This is one of two facing halves of a hand tube cutter's frame, split on the cutting plane, and 50,000 are needed a year. With x rearward along the feed axis and y toward the spine, two 12 x 13 mm rollers turn on 4 x 20 mm dowels at x -45.5, y ±6.5; a 14 x 9.5 mm slide carries the wheel's axle from x 5 to -29, with a tail 14.5 high and 10.4 wide from 43 to 58 mm behind the axle; and a 12 mm bush, flange 16 x 2, bears at x 68.5 and ends at 74.5, where a ring of 20 mm bore closes the neck. A 9 mm deburrer carrier slides 21 mm along a line falling rearward at 11.5 degrees from x -58.3, y 36.6, latching at both ends with lugs 10.4 mm wide, and the half must pass 6 to 35 mm tube and bear half of 2,200 N between rollers and bush.

So many shaped rooms on one open face suit a pressure die casting, parted on the seam. I use aluminium A380 for its mass, with 2 degrees of draft outside, 1 to 3 on most cores and 2.4 mm barrel walls, 1.9 mm under the shallow panel on the side.

The casting can't hold the running fits, so the guide is milled to 14.10 x 9.56 mm across the pair, and the bush seat, the neck and the pin holes are machined. The neck is cut to 20.05 mm, so the ring grips it. The pin seats are 3.98 mm, a press fit; on 6 mm tube each bears about 800 N, or 62 MPa.

The spine is 7.2 mm deep from the seam, which leaves about 2.5 mm beside the carrier's round track and 1.7 mm beside its lugs' notches. Two tapered pegs guide the other half on before the dowels enter. One M4 screw is sunk in this half, and another threads into it from the other half. The upper pin seat lies close to the jaw's edge and needs a load test.

The part in CadQuery (millimetres):

```python
"""Far half."""

import math
import cadquery as cq

DRAFT, CORE_DRAFT, CAST_STOCK = 2, 3, 0.3
HALF_W, FACE_TAPER, SPINE_HALF_W = 13.5, 1, 7.2  # the side face narrows from the barrel's end to the jaw
EDGE_R, CREASE_R, BLEND_R, ROOT_R = 1.5, 2.5, 14, 2
JAW_X, JAW_BOTTOM = -59.5, -12.6
SPINE_SLOPE, SPINE_Y = 11.5, 36  # the spine's height over the axle
BARREL_X, BARREL_END, BARREL_H = 1.8, 49, 29
HEAD_Y, SHOULDER_Y = (SPINE_Y - x * math.tan(math.radians(SPINE_SLOPE)) for x in (JAW_X, 3))
FRAME = [(JAW_X, JAW_BOTTOM, 13.5), (-39.8, JAW_BOTTOM, 5), (-39.8, -4.4, 4), (-45.8, 0, 2), (-41.2, 3.6, 3),
         (-36.8, 28.2, 17.8), (BARREL_X, 9.6, 1), (BARREL_X, -16, 0), (42.5, -16, 0), (42.5, 7, 5), (35, 16, 12),
         (3, SHOULDER_Y, 15), (JAW_X, HEAD_Y, 23)]
FLANK = [(-100, -38, 15), (-53.5, 23.6, 4), (-21, 23.6, 24), (100, -6, 15), (100, 70, 15), (-140, 70, 15)]
LAND_H, LAND_INSET, LAND_TOP = 0.5, 2.2, 8  # a raised land round the barrel's mouth
PANEL_X, PANEL_L, PANEL_H, PANEL_DEPTH = 25, 39.5, 9.6, 0.5
NECK_D, NECK_STEP, NECK_END, NECK_R = 23, 65.5, 74.5, 1
RING_BORE = 20
RING_SEAT_D = RING_BORE + 0.05  # milled; the ring is pressed on, and shuts the halves on the bush
M4 = (4, 16, 8, 3.1)
M3 = (3, 6, 5.6, 2.4)
SCREW_AT = {1: (-43, 18), -1: (8, 14.2)}  # by the side of the head, 1 near and -1 far
SCREW_SEAT, SCREW_SINK_D, SCREW_HOLE_D, SINK_CHAMFER = 8.6, 8.6, 4.5, 0.5
M4_CORE = 3.3
TAP_DEPTH = 9.1
TAP_DRILL_DEPTH = 10.2
PEGS, PEG_D, PEG_L = [(-55.5, 0), (26, 16.5)], 3, 4.5  # they enter first; the roller pins and the bush locate
ROLLER_L = 13
ROLLERS = [(-45.5, 6.5), (-45.5, -6.5)]
PIN_D = 4
PIN_SEAT_Z = 9.9
PIN_SEAT_D = {1: PIN_D + 0.02, -1: PIN_D - 0.02}  # a slip fit in the near half, a press fit in the far one
PIN_DRILL_D, PIN_DRILL_Z = PIN_D - 0.2, PIN_SEAT_Z + 0.5  # room for the reamer and for the ends of a long pin
JAW_ROOM = [(-56.5, 13.4, 2), (-56.5, -4, 0.6), (-64, -5, 1), (-64, -16, 1), (-34, -16, 1), (-34, 13.4, 1)]
JAW_ROOM_DEPTH = ROLLER_L / 2 + 0.2
WALL, BAYS = 2.4, [(14.8, 25.5), (28.5, 36), (39, 46)]  # the ribs between the barrel's bays guide the slide
CORINGS = [([(-56.5, 15.5, 1.5), (-48.5, 15.5, 1.5), (-48.5, 21, 1.5), (-56.5, 22, 1.5)], 8.5),  # outline and depth
           ([(-37.5, 16.3, 1.4), (-30, 21.4, 1.4), (-41.8, 24.4, 1.4)], 8),
           ([(-20, 22.6, 1.3), (3, 11.8, 1.4), (3, 17.8, 1.4)], 8.5),
           ([(14.8, 6, 1.5), (21.6, 6, 1.5), (21.6, 21, 1.5), (14.8, 25, 1.5)], 4.8),
           ([(15.4, 1, 1.5), (21, 1, 1.5), (21, 15, 1.5), (15.4, 16.5, 1.5)], 9.5)]
WHEEL_D = 18.5
AXLE_HEAD_D = 7.5
AXLE_SINK_Z, AXLE_SINK_D = 6.1, 6
SLIDE_W = 14
SLIDE_H = 9.5
SLIDE_TAIL = 58
SLIDE_DRAFT = 1.5
GUIDE_W, GUIDE_H, GUIDE_END = SLIDE_W + 0.1, SLIDE_H + 0.06, BAYS[-1][0] + 1  # slide and guide are both milled
NUT_X = 43
NUT_W = 10.4
NUT_H = 14.5
OPEN, CLOSE = 5, 29  # travel each way: takes tube of 6 to 35 mm, EN 1057
WHEEL_SLOT_W, WHEEL_SLOT_H = 4.8, 21
COLLAR_D = 14
COLLAR_T = 2.5
END_PLAY = 0.4
SHIM_T = 1
BUSH_D = 12
FLANGE_D = 16
FLANGE_T = 2
COLLAR_SEAT = SLIDE_TAIL + OPEN + COLLAR_T  # the collar stops the opening
FLANGE_SEAT = COLLAR_SEAT + SHIM_T + FLANGE_T
NOSE_X, TRACK_DEPTH, STOW, TRACK_PLAY = -58.3, 11, 21, 0.15
NOSE_Y = SPINE_Y - NOSE_X * math.tan(math.radians(SPINE_SLOPE)) - TRACK_DEPTH / math.cos(math.radians(SPINE_SLOPE))
MOUTH, MOUTH_W = [(-12, -11.2, 5), (14, -11.2, 6), (19, -3, 6), (14, 22, 5), (-12, 22, 5)], 8.6
CARRIER_D, KEEL_W, KEEL_Y = 9, 3.6, -6.6
CARRIER_L = 50
KEEL_L = 31
BEAM_Y = -0.2
PAD_X = 28.3
PAD_L = 15.6
PAD_W = 6
PAD_FRONT, PAD_REAR = PAD_X - PAD_L / 2, PAD_X + PAD_L / 2
ARM_Y = 1.7
LUG_X, LUG_L, LUG_H, LUG_W, LUG_CATCH = 23, 2.5, 1.8, 10.4, 1.2  # square lugs on the pad lock the carrier at both ends


def outline(corners):
    """A closed outline from its (x, y, radius) corners."""
    points = [cq.Vector(x, y, 0) for x, y, _ in corners]
    path = cq.Workplane("XY")
    for i, (x, y, radius) in enumerate(corners):
        corner = points[i]
        before = (points[i - 1] - corner).normalized()
        after = (points[(i + 1) % len(points)] - corner).normalized()
        half_angle = before.getAngle(after) / 2
        reach = radius / math.tan(half_angle)
        start, end = corner + before * reach, corner + after * reach
        path = path.lineTo(start.x, start.y) if i else path.moveTo(start.x, start.y)
        if radius:
            middle = corner + (before + after).normalized() * (radius / math.sin(half_angle) - radius)
            path = path.threePointArc((middle.x, middle.y), (end.x, end.y))
    return path.close()


def oblong(x0, x1, y0, y1, radius=0):
    return outline([(x0, y0, radius), (x1, y0, radius), (x1, y1, radius), (x0, y1, radius)])


def pocket(sketch, depth, floor_r=0.0, taper=CORE_DRAFT):
    """A drafted prism on z = 0 with a rounded far edge."""
    prism = sketch.extrude(depth, taper=taper)
    if floor_r:
        prism = prism.faces(">Z").edges().fillet(floor_r)
    return prism


def taper_pin(at, d, length, up=1):
    return cq.Solid.makeCone(d / 2, d / 2 - length * math.tan(math.radians(CORE_DRAFT)), length,
                             cq.Vector(at[0], at[1], 0), cq.Vector(0, 0, up))


def half_round(x0, x1, d):
    """Half of a cylinder along x."""
    return (cq.Workplane("XY").polyline([(x0, 0), (x1, 0), (x1, d / 2), (x0, d / 2)]).close()
            .revolve(180, (0, 0, 0), (1, 0, 0)))


def cast_round(x0, x1, d, taper=DRAFT):
    """Half of a cylinder along x, its ends drafted."""
    return half_round(x0, x1, d).intersect(pocket(oblong(x0, x1, -d, d), d / 2 + 1, taper=taper))


def edge_near(body, *points):
    """The edge nearest to each point, selected on the body."""
    edges = body.edges().vals()
    vertices = [cq.Vertex.makeVertex(*point) for point in points]
    return body.newObject([min(edges, key=lambda e: e.distance(vertex)) for vertex in vertices])


def tapered(body):
    """Leans a body in toward the jaw, and keeps what lies outside the seam."""
    outside = cq.Workplane("XY").box(400, 400, 100, centered=(True, True, False))
    return body.rotate((BARREL_END, 0, 0), (BARREL_END, -1, 0), FACE_TAPER).intersect(outside)


def barrel(x0, x1, inset=0.0):
    return tapered(cq.Workplane("YZ", origin=(x0, 0, 0))
                   .slot2D(BARREL_H - 2 * inset, 2 * (HALF_W - inset)).extrude(x1 - x0))


def frame_outside():
    """Jaw, spine, barrel and neck of one half, solid."""
    plate = tapered(pocket(oblong(JAW_X - 2, BARREL_END, -BARREL_H, HEAD_Y), HALF_W, taper=0))
    flank = pocket(outline(FLANK), 2 * BLEND_R, BLEND_R, taper=0).mirror("XY")
    belly = (pocket(oblong(BARREL_X - 4, BARREL_END - 1, -BARREL_H, 0), BARREL_H, taper=0)
             .cut(barrel(BARREL_X - 5, BARREL_END)))
    panel = (cq.Workplane("XY", origin=(PANEL_X, 0, HALF_W - 3)).slot2D(PANEL_L, PANEL_H).extrude(4)
             .cut(barrel(BARREL_X, BARREL_END, PANEL_DEPTH)))
    land = (barrel(BARREL_X - 2, BARREL_X + 2, LAND_INSET)
            .intersect(pocket(oblong(BARREL_X - LAND_H, BARREL_END, -BARREL_H, LAND_TOP), HALF_W, taper=DRAFT)))

    frame = plate.cut(flank.translate((0, 0, SPINE_HALF_W + 2 * BLEND_R)))  # hollow blend up to the narrow spine
    frame = edge_near(frame, (*FLANK[2][:2], HALF_W)).fillet(CREASE_R)
    frame = frame.intersect(pocket(outline(FRAME), HALF_W + 1, taper=DRAFT)).cut(belly)
    frame = edge_near(frame, (JAW_X, 10, HALF_W)).fillet(EDGE_R)  # runs right round the frame
    frame = frame.union(barrel(BARREL_END / 2, BARREL_END)).union(land).cut(panel)
    frame = edge_near(frame, (38.5, 11.5, 8.3)).fillet(ROOT_R)  # where the spine runs into the barrel
    frame = frame.union(cast_round(BARREL_END - 2, NECK_STEP, NECK_D))
    frame = edge_near(frame, (BARREL_END, 0, NECK_D / 2)).fillet(NECK_R)
    return frame.union(cast_round(NECK_STEP - 2, NECK_END, RING_BORE + 2 * CAST_STOCK))


def bay(x0, x1):
    room = pocket(oblong(x0, x1, -BARREL_H, BARREL_H), HALF_W).intersect(barrel(BARREL_X, BARREL_END, WALL))
    return edge_near(room, (x0, 0, HALF_W), (x1, 0, HALF_W)).fillet(0.8)


def frame_room():
    """All that the core takes out of a half."""
    guide_y, relief_y = GUIDE_H / 2 - CAST_STOCK, GUIDE_H / 2 + CAST_STOCK
    mouth, tail_room = BARREL_X - 4.8, SLIDE_TAIL + OPEN + 0.7
    lug_top, lug_room = ARM_Y + LUG_H, LUG_L + 2 * TRACK_PLAY

    track = (
        pocket(outline(MOUTH), MOUTH_W / 2, 3.4, 8)
        .union(cast_round(-5, CARRIER_L + STOW + 0.3, CARRIER_D + 2 * TRACK_PLAY))
        .union(pocket(oblong(PAD_FRONT - 0.9, PAD_REAR + STOW + 0.3, 0, 2 * TRACK_DEPTH), PAD_W / 2 + TRACK_PLAY, taper=DRAFT))
        .union(pocket(oblong(10, KEEL_L + STOW + 3, KEEL_Y - TRACK_PLAY, 0), KEEL_W / 2 + TRACK_PLAY, 0.5, DRAFT))
    )
    for x, length, top in ((LUG_X, lug_room + STOW, lug_top - LUG_CATCH), (LUG_X, lug_room, lug_top), (LUG_X + STOW, lug_room, lug_top)):
        track = track.union(pocket(oblong(x, x + length, BEAM_Y - 0.6, top + TRACK_PLAY), LUG_W / 2 + 0.3, taper=1))  # the lugs' groove and its two notches
    track = track.rotate((0, 0, 0), (0, 0, 1), -SPINE_SLOPE).translate((NOSE_X, NOSE_Y, 0))

    room = pocket(outline(JAW_ROOM), JAW_ROOM_DEPTH, 0.5)
    for corners, depth in CORINGS:
        room = room.union(pocket(outline(corners), depth, 0.8))
    for x, y in PEGS:
        room = room.cut(cq.Solid.makeCone(PEG_D / 2 + 1.6, PEG_D / 2 + 2.2, HALF_W, cq.Vector(x, y, 0)))
    room = (
        room.union(track)
        .union(pocket(oblong(mouth, GUIDE_END, -guide_y, guide_y), GUIDE_W / 2 - CAST_STOCK, taper=SLIDE_DRAFT))
        .union(pocket(oblong(GUIDE_END, tail_room, -relief_y, relief_y), GUIDE_W / 2 + CAST_STOCK, taper=SLIDE_DRAFT))
        .union(pocket(oblong(mouth, OPEN + AXLE_HEAD_D / 2 + 1, -AXLE_SINK_D / 2 - 0.6, AXLE_SINK_D / 2 + 0.6, 1), AXLE_SINK_Z + M3[3] + 0.6))
        .union(pocket(oblong(mouth, OPEN + WHEEL_D / 2 + 2, -WHEEL_SLOT_H / 2, WHEEL_SLOT_H / 2, 1), WHEEL_SLOT_W / 2))
        .union(pocket(oblong(NUT_X - CLOSE - 0.2, tail_room, -NUT_H / 2 - 0.6, NUT_H / 2 + 0.6), NUT_W / 2 + 0.4, taper=DRAFT))
    )
    for x0, x1 in BAYS:
        room = room.union(bay(x0, x1))
    return (
        room.union(cast_round(COLLAR_SEAT - COLLAR_T - END_PLAY - 0.6, FLANGE_SEAT - 1, COLLAR_D + 0.6))
        .union(cast_round(FLANGE_SEAT - FLANGE_T - 0.2, FLANGE_SEAT + 0.06, FLANGE_D + 0.3, 0.6))
        .union(cast_round(FLANGE_SEAT - 1, NECK_END + 1, BUSH_D - 0.6))
    )


def screw_sink(side):
    """Counterbore with a chamfered rim and through hole, cored from outside."""
    lean, r = math.tan(math.radians(CORE_DRAFT)), SCREW_SINK_D / 2
    face = HALF_W - (BARREL_END - SCREW_AT[side][0]) * math.tan(math.radians(FACE_TAPER))
    profile = [(0, 0), (SCREW_HOLE_D / 2, 0), (SCREW_HOLE_D / 2 + SCREW_SEAT * lean, SCREW_SEAT), (r - 0.1, SCREW_SEAT),
               (r, face - SINK_CHAMFER), (r + 2 * SINK_CHAMFER, face + SINK_CHAMFER), (0, face + SINK_CHAMFER)]
    return (cq.Workplane("XZ").polyline(profile).close().revolve(360, (0, 0, 0), (0, 1, 0))
            .translate((*SCREW_AT[side], 0)))


def drilled(points, d, depth):
    return cq.Workplane("XY").pushPoints(points).circle(d / 2).extrude(depth)


side = -1

half = frame_outside().cut(frame_room()).cut(screw_sink(side))
half = half.cut(taper_pin(SCREW_AT[-side], M4_CORE - 0.3, TAP_DEPTH - 1))  # cored lead for the tapped hole
for at in PEGS:
    half = half.union(taper_pin(at, PEG_D, PEG_L, up=-1))

ring_seat = (cq.Workplane("YZ", origin=(NECK_STEP, 0, 0)).circle(NECK_D).circle(RING_SEAT_D / 2)
             .extrude(NECK_END - NECK_STEP))
guide = cq.Workplane("XY").box(GUIDE_END, GUIDE_H, GUIDE_W / 2, centered=(False, True, False))

half = (
    half.cut(half_round(FLANGE_SEAT - 1, NECK_END + 1, BUSH_D))
    .cut(ring_seat)
    .cut(guide)
    .cut(drilled(ROLLERS, PIN_SEAT_D[side], PIN_SEAT_Z))
    .cut(drilled(ROLLERS, PIN_DRILL_D, PIN_DRILL_Z))
    .cut(drilled([SCREW_AT[-side]], M4[0], TAP_DEPTH))
    .cut(drilled([SCREW_AT[-side]], M4_CORE, TAP_DRILL_DEPTH))
)

result = half.mirror("XY")
```
